- Holds a loaded gel core upright while the gels set, and carries the two shafts that press it down.
- Datum: the core's foot plane, at its centre.
- Core: 117 x 55 at the feet; its long sides slope outward at 10°. Lowered from above, by hand.
- Pads: soft sponge, 95 x 14 x 6, lying 16.6 either side of the middle. The glass edges they seal are 2.5 up; the pads must be squeezed by 2.
- Shafts: one at the front and one at the back, 16 in diameter, 42 up, with a knob's shoulder 53 from the middle. On each inner end is a cam 8.5 thick, from 23.5 to 32 out, sweeping a radius of 25. It must draw back by 7.5. It presses on a ledge of the wedge that clamps the glass in the core; the ledge is 20.6 up and reaches 28.1 out.
- Load: a whole pad at 25 kPa, 33 N upward on each cam.
- The knobs need a fixed mark above the shaft.
- Wet bench; 5,000 a year.

Pads, core and shafts must keep their heights to one another, so deck and both brackets are one ABS moulding.

The pads lie in pockets 1.5 mm deep and stand 4.5 mm proud. With the glass at 2.5 mm, that gives the 2 mm squeeze once the core's feet reach the deck. Four corner stops, 6 mm high, leave 0.4 mm of play at each end of the core and 0.9 mm at each long side, and flare at the top to lead the core in.

Each bracket is 4.5 mm thick and 80 mm wide at its foot. The cam's 33 N acts about 16 mm inside it, so the narrower part below the boss sees at most 33 x 16 / (50 x 3.9² / 6) = 4 MPa. Its inner face is 39.5 mm out, which lets the cam draw back 7.5 mm. A boss extends the 16.3 mm bearing to the knob's shoulder, propped by a shelf and two struts, with a pointer on top.

The hollow deck has 3 mm walls, ribs beneath, and a skirt cut away to leave four feet. Slides form the bearings.

CAD program (FreeCAD, mm):

```python
"""Stand. z = 0 lies on the bench; the core's foot plane is the top of the deck, at z = DECK."""

import math

import FreeCAD as App
import Part
from FreeCAD import Vector

DRAFT, FINE_DRAFT = 1, 0.6
TAPER = 10  # slope of the core's long sides
CORNER_R, ROOT_R = 1.5, 0.75  # inside corners of the mouldings: half a wall between walls, a quarter at a rib's root
RIB_T = 2
CORE_X = 58.5
FACE_Y = 13.5
WING_H = 62
WING_Y = 38.5
GROOVE_DEPTH = 2
GASKET_H = 3.2
GASKET_SQUEEZE = 0.6  # how far the glass squeezes the gasket between it and the core
WING_FOOT = WING_Y - WING_H * math.tan(math.radians(TAPER))
GLASS_T = 2
THIN_GEL = 1
GLASS_Y = FACE_Y - GROOVE_DEPTH + GASKET_H - GASKET_SQUEEZE
STAND_X, STAND_END_Y, STAND_MID_Y, STAND_R, DECK, DECK_R, STAND_WALL = 72, 42, 50, 12, 14, 2, 3
ARCH_H, ARCH_X, ARCH_Y = 2.5, 55, 27
STOP_H, STOP_L, STOP_T, STOP_PLAY, STOP_LEAD = 6, 13, 3, 0.4, 2
PAD_L = 95
PAD_W = 14
PAD_R = 1
PAD_SINK = 1.5
PAD_Y = GLASS_Y + GLASS_T + THIN_GEL / 2
AXIS_Z = DECK + 42
BRACKET_Y, BRACKET_T, BRACKET_X, BRACKET_R = 39.5, 4.5, 40, 17
BOSS_D, BOSS_Y, SHELF_L, STRUT_X, STRUT_Y = 24.5, 53, 32, 9, 47.5
CAM_D = 38
CAM_THROW = 6
CAM_T = 8.5
CAM_Y = 23.5
SHAFT_D = 16
SHAFT_PLAY = 0.3
CAM_SET = 65  # degrees short of dead centre on a 1.0 gel: the eccentric locks by friction, and has 3.5 left for a wedge that sits lower
SHAFT_L = BOSS_Y - CAM_Y - CAM_T
CAM_LEDGE_Z = AXIS_Z - DECK - CAM_D / 2 - CAM_THROW * math.cos(math.radians(CAM_SET)) + 0.1  # 0.1 for the draft of cam and ledge

ORIGIN = Vector(0, 0, 0)
X_DIR, Y_DIR, Z_DIR = Vector(1, 0, 0), Vector(0, 1, 0), Vector(0, 0, 1)


def rise(length, angle):
    return length * math.tan(math.radians(angle))


def tapered_box(width, depth, height, angle):
    """A box centred on the origin that rises from z = 0, its four sides leaning in by an angle."""
    x, y, d = width / 2, depth / 2, rise(height, angle)
    wedge = Part.makeWedge(-x, 0, -y, -y + d, -x + d, x, height, y, y - d, x - d)  # narrows along y
    return wedge.rotated(ORIGIN, X_DIR, 90)


def stand_outline(inset, z):
    """The drafted outline of the stand at a height."""
    x, r = STAND_X - inset, STAND_R - inset
    bulge = STAND_MID_Y - STAND_END_Y
    arc_r = (x ** 2 + bulge ** 2) / (2 * bulge)
    arc_y = STAND_MID_Y - inset - arc_r
    corner_x = x - r
    corner_y = arc_y + math.sqrt((arc_r - r) ** 2 - corner_x ** 2)
    angle = math.atan2(corner_y - arc_y, corner_x)  # where the corner meets the long arc

    d = rise(z, DRAFT)
    x, r, arc_r = x - d, r - d, arc_r - d
    mid_x, mid_y = corner_x + r * math.cos(angle / 2), corner_y + r * math.sin(angle / 2)
    end_x, end_y = arc_r * math.cos(angle), arc_y + arc_r * math.sin(angle)
    edges = []
    for s in (1, -1):
        p = [Vector(s * u, s * v, z) for u, v in (
            (x, -corner_y), (x, corner_y), (mid_x, mid_y), (end_x, end_y),
            (0, arc_y + arc_r), (-end_x, end_y), (-mid_x, mid_y), (-x, corner_y))]
        edges += [
            Part.LineSegment(p[0], p[1]).toShape(),
            Part.Arc(p[1], p[2], p[3]).toShape(),
            Part.Arc(p[3], p[4], p[5]).toShape(),
            Part.Arc(p[5], p[6], p[7]).toShape(),
        ]
    return Part.Wire(edges)


def stand_body(inset=0.0):
    height = DECK - inset
    body = Part.makeLoft([stand_outline(inset, 0), stand_outline(inset, height)], True, True)
    rim = [e for e in body.Edges if e.CenterOfMass.z > height - 0.01]
    return body.makeFillet(CORNER_R if inset else DECK_R, rim)


def stand_arches():
    """What the skirt leaves open between the four feet."""
    return [
        Part.makeBox(2 * ARCH_X, 3 * STAND_MID_Y, ARCH_H, Vector(-ARCH_X, -1.5 * STAND_MID_Y, 0)),
        Part.makeBox(3 * STAND_X, 2 * ARCH_Y, ARCH_H, Vector(-1.5 * STAND_X, -ARCH_Y, 0)),
    ]


def rooted(thickness, height, angle, radius):
    """The section, in the YZ plane, of a drafted wall that rises from z = 0, with a radius at its root."""
    foot, a = thickness / 2, math.radians(angle)
    tangent = radius * math.tan((math.pi / 2 - a) / 2)
    k = 1 - radius / math.hypot(tangent, radius)
    right = [Vector(0, y, z) for y, z in (
        (foot - rise(height, angle), height),
        (foot - tangent * math.sin(a), tangent * math.cos(a)),
        (foot + tangent * k, radius * k),
        (foot + tangent, 0),
        (foot + radius, 0),
        (foot + radius, -1))]
    left = [Vector(0, -p.y, p.z) for p in right]
    edges = Part.makePolygon([right[3], right[4], right[5], left[5], left[4], left[3]]).Edges
    edges.append(Part.Arc(left[3], left[2], left[1]).toShape())
    edges += Part.makePolygon([left[1], left[0], right[0], right[1]]).Edges
    edges.append(Part.Arc(right[1], right[2], right[3]).toShape())
    return Part.Face(Part.Wire(edges))


def bracket():
    """The front bracket, with the bearing for a knob."""
    root, shelf = BRACKET_Y + 2, AXIS_Z - BOSS_D / 2

    # a round head, with tangents down to the ends of the foot
    drop = AXIS_Z - DECK
    angle = math.acos(BRACKET_R / math.hypot(BRACKET_X, drop)) - math.atan2(drop, BRACKET_X)
    x, z = BRACKET_R * math.cos(angle), AXIS_Z + BRACKET_R * math.sin(angle)
    edges = Part.makePolygon([
        Vector(-x, 0, z),
        Vector(-BRACKET_X, 0, DECK),
        Vector(-BRACKET_X, 0, DECK - 1),
        Vector(BRACKET_X, 0, DECK - 1),
        Vector(BRACKET_X, 0, DECK),
        Vector(x, 0, z),
    ]).Edges
    edges.append(Part.Arc(Vector(x, 0, z), Vector(0, 0, AXIS_Z + BRACKET_R), Vector(-x, 0, z)).toShape())
    post = Part.Face(Part.Wire(edges)).extrude(Vector(0, -STAND_MID_Y, 0))

    section = rooted(BRACKET_T, AXIS_Z + BRACKET_R, FINE_DRAFT, CORNER_R)
    section.translate(Vector(-STAND_X, rise(CAM_LEDGE_Z, FINE_DRAFT) - BRACKET_Y - BRACKET_T / 2, DECK))
    post = post.common(section.extrude(Vector(2 * STAND_X, 0, 0)))

    boss_l = BOSS_Y - root
    parts = [Part.makeCone(BOSS_D / 2, BOSS_D / 2 - rise(boss_l, DRAFT), boss_l, Vector(0, -root, AXIS_Z), -Y_DIR)]
    for x, z, width, height, y in ((0, AXIS_Z, RIB_T, BOSS_D / 2 + 1.5, BOSS_Y), (0, shelf - 1, SHELF_L, STAND_WALL, BOSS_Y),  # pointer, shelf, struts
                                   *[(s * STRUT_X, DECK - 1, STAND_WALL, shelf - DECK + 1, STRUT_Y) for s in (1, -1)]):
        block = tapered_box(width, height, y - root, DRAFT).rotated(ORIGIN, X_DIR, 90)
        parts.append(block.translated(Vector(x, -root, z + height / 2)))
    post = post.multiFuse(parts).removeSplitter()

    shaft_r = (SHAFT_D + SHAFT_PLAY) / 2
    return post.cut(Part.makeCone(shaft_r, shaft_r - rise(SHAFT_L, FINE_DRAFT), SHAFT_L, Vector(0, -BOSS_Y, AXIS_Z), Y_DIR))


stand = stand_body().cut([stand_body(STAND_WALL)] + stand_arches())

# ribs under the pads and brackets
rib = rooted(RIB_T, DECK - STAND_WALL - ARCH_H - 1, DRAFT, ROOT_R).rotated(ORIGIN, X_DIR, 180)
ribs = []
for turn, places, reach in ((0, (-PAD_Y, PAD_Y), STAND_X), (90, (-BRACKET_X / 2, 0, BRACKET_X / 2), STAND_MID_Y)):
    length = reach - STAND_WALL + 1
    for place in places:
        bar = rib.translated(Vector(-length, place, DECK - STAND_WALL)).extrude(Vector(2 * length, 0, 0))
        ribs.append(bar.rotated(ORIGIN, Z_DIR, turn))
stand = stand.multiFuse(ribs).removeSplitter()

pad = Part.makeBox(PAD_L, PAD_W, PAD_SINK, Vector(-PAD_L / 2, -PAD_W / 2, DECK - PAD_SINK))
pad = pad.makeFillet(PAD_R, [e for e in pad.Edges if abs(e.Length - PAD_SINK) < 0.01])
stand = stand.cut([pad.translated(Vector(0, s * PAD_Y, 0)) for s in (1, -1)])

# stops at the core's corners
x, y = CORE_X + STOP_PLAY, WING_FOOT + rise(STOP_H, TAPER) + STOP_PLAY
stop = tapered_box(STOP_L, STOP_T, STOP_H, 2 * DRAFT).translated(Vector(x + STOP_T - STOP_L / 2, y + STOP_T / 2, DECK))
stop = stop.fuse(tapered_box(STOP_T, STOP_L, STOP_H, 2 * DRAFT).translated(Vector(x + STOP_T / 2, y + STOP_T - STOP_L / 2, DECK)))
stop = stop.removeSplitter()
# their lead-in
stop = stop.cut(tapered_box(2 * x, 2 * y, STOP_LEAD + 1, -35).translated(Vector(0, 0, DECK + STOP_H - STOP_LEAD)))
stops = [stop, stop.mirror(ORIGIN, X_DIR)]
stops += [s.mirror(ORIGIN, Y_DIR) for s in stops]

post = bracket()
result = stand.multiFuse(stops + [post, post.mirror(ORIGIN, Y_DIR)]).removeSplitter()
Part.show(result)
```
